Design the loose half of a parallel-groove clamp for bare outdoor jumpers; each cutout has two clamps, so 60,000 are needed a year. The fixed half is 26 mm long and 34 mm wide, and from the M8 bolt's axis in its clamping face it has a groove of 4 mm radius, 2.25 mm deep, 9 mm to one side for conductors of 5 to 8 mm, and one of 5.5 mm radius, 3.75 mm deep, 9.7 mm to the other side for 8 to 11 mm. On each side, beyond the grooves, it carries two lugs, 10 mm apart and 18 to 23 mm from the axis, that rise 4.5 mm past the face. The clamp must hold with one conductor or two, against a 50 N pull, tightened by a nut on a 16 mm washer, and the loose half must not spin on the bolt.

With a conductor in only one groove, the keeper tips until its far side bears. The worst case is an 8 mm conductor in the small groove: it holds the faces 3.5 mm apart there, the far edge is set back by 1.2 mm, and 4.7 mm over 26 mm is 10.4°. The keeper is shaped for this tilt.

- **Back:** a ridge of 12 mm radius with 11° slopes, so the washer always bears near the middle.
- **Bolt hole:** a slot of 13 × 10 mm, long across the conductors, which gives the bolt room as the keeper tips.
- **Grooves:** the same radii and depths as opposite, so the smallest conductor of each range stands 0.5 mm proud. Outside each groove the keeper's face is set back by 1.2 mm. On a flat face the outer edge would bear first with some pairs: beside an 11 mm one, a 5 mm conductor would stay about 0.5 mm loose, and of two 8 mm conductors the one in the large groove would too. Holding both takes up to 0.8 mm of the set-back, which leaves 0.4 mm for the castings' tolerances. The set-back adds 2.7° to the tilt on one conductor, still within the back's 11°.
- **Lugs:** one 8 mm lug on each side drops into the 10 mm gap between the fixed lugs and stops the keeper from turning.

I sand cast it in brass, which conducts and resists salt, and tin it. Grooves and slot are left as cast, with 1.5° of draft on the walls.

CAD program (CadQuery, mm):

```python
"""Connector keeper, as it lies on the fixed half.

The bolt's axis is z, with z = 0 at the fixed half's back and z = 7 at its clamping face; x runs along the conductors.
"""

import cadquery as cq
from math import cos, radians, sin, tan

CAST_DRAFT = 1.5
CLAMP_L, CLAMP_W, CLAMP_T, KEEPER_T, KEEPER_R, KEEPER_PARTING = 26, 34, 7, 11.5, 5, 11
LUG_L = 8
LUG_T = 4.5
LUG_PLAY = 1.25
KEEPER_LUG = 10
GROOVES = [(-9, 4, 2.25), (9.7, 5.5, 3.75)]  # place, radius, depth: conductors of 5 to 8 and 8 to 11
SET_BACK = 1.2  # of the face outside each groove, so that its edge doesn't bear before both conductors are held
ROCKER_R, ROCKER_SLOPE, KEEPER_SLOT = 12, 11, (13, 10)  # on one conductor the keeper rocks under its washer until its far side bears


def step(point, length, angle):
    """The point that lies a length away in the view along the conductors, at an angle from +y toward +z."""
    return point[0] + length * cos(radians(angle)), point[1] + length * sin(radians(angle))


def rounded(length, width, radius):
    """A rectangle with rounded corners."""
    return cq.Sketch().rect(length, width).vertices().fillet(radius)


parting = cq.Plane(origin=(0, 0, KEEPER_PARTING), xDir=(1, 0, 0), normal=(0, 0, 1))
below = cq.Plane(origin=(0, 0, KEEPER_PARTING), xDir=(1, 0, 0), normal=(0, 0, -1))
top = CLAMP_T + KEEPER_T

part = cq.Workplane(parting).rect(CLAMP_L, CLAMP_W).extrude(top - KEEPER_PARTING, taper=CAST_DRAFT)
part = part.union(
    cq.Workplane(below).rect(CLAMP_L, CLAMP_W).extrude(KEEPER_PARTING - CLAMP_T, taper=CAST_DRAFT)
)
part = part.faces(">Z").edges().fillet(KEEPER_R)

ridge = (0, top + ROCKER_R * (1 / cos(radians(ROCKER_SLOPE)) - 1))
tangent = ROCKER_R * tan(radians(ROCKER_SLOPE))
roof = (
    cq.Workplane("YZ")
    .moveTo(0, -CLAMP_W)
    .lineTo(*step(ridge, CLAMP_W, -ROCKER_SLOPE))
    .lineTo(*step(ridge, tangent, -ROCKER_SLOPE))
    .threePointArc((0, top), step(ridge, -tangent, ROCKER_SLOPE))
    .lineTo(*step(ridge, -CLAMP_W, ROCKER_SLOPE))
    .close()
    .extrude(CLAMP_L, both=True)
)
part = part.intersect(roof)

for y, radius, depth in GROOVES:  # set back from each groove's middle outward, before the lugs are there to be cut
    edge = CLAMP_W if y > 0 else -CLAMP_W
    part = part.cut(
        cq.Workplane("YZ")
        .polyline([(y, 0), (edge, 0), (edge, CLAMP_T + SET_BACK), (y, CLAMP_T + SET_BACK)])
        .close()
        .extrude(CLAMP_L, both=True)
    )

part = part.union(
    cq.Workplane(parting)
    .placeSketch(rounded(LUG_L, CLAMP_W + 2 * (LUG_PLAY + LUG_T), 1.2))
    .extrude(LUG_T, taper=CAST_DRAFT)
)
lug = (
    cq.Workplane(below)
    .placeSketch(rounded(LUG_L, LUG_T, 1.2))
    .extrude(KEEPER_LUG, taper=CAST_DRAFT)
    .translate((0, (CLAMP_W + LUG_T) / 2 + LUG_PLAY, 0))
)
part = part.union(lug).union(lug.mirror("XZ"))

for y, radius, depth in GROOVES:
    part = part.cut(
        cq.Workplane("YZ")
        .center(y, CLAMP_T - (radius - depth))
        .circle(radius)
        .extrude(CLAMP_L, both=True)
    )

for plane in (parting, below):
    part = part.cut(cq.Workplane(plane).slot2D(*KEEPER_SLOT, angle=90).extrude(KEEPER_T, taper=-CAST_DRAFT))

result = part
```
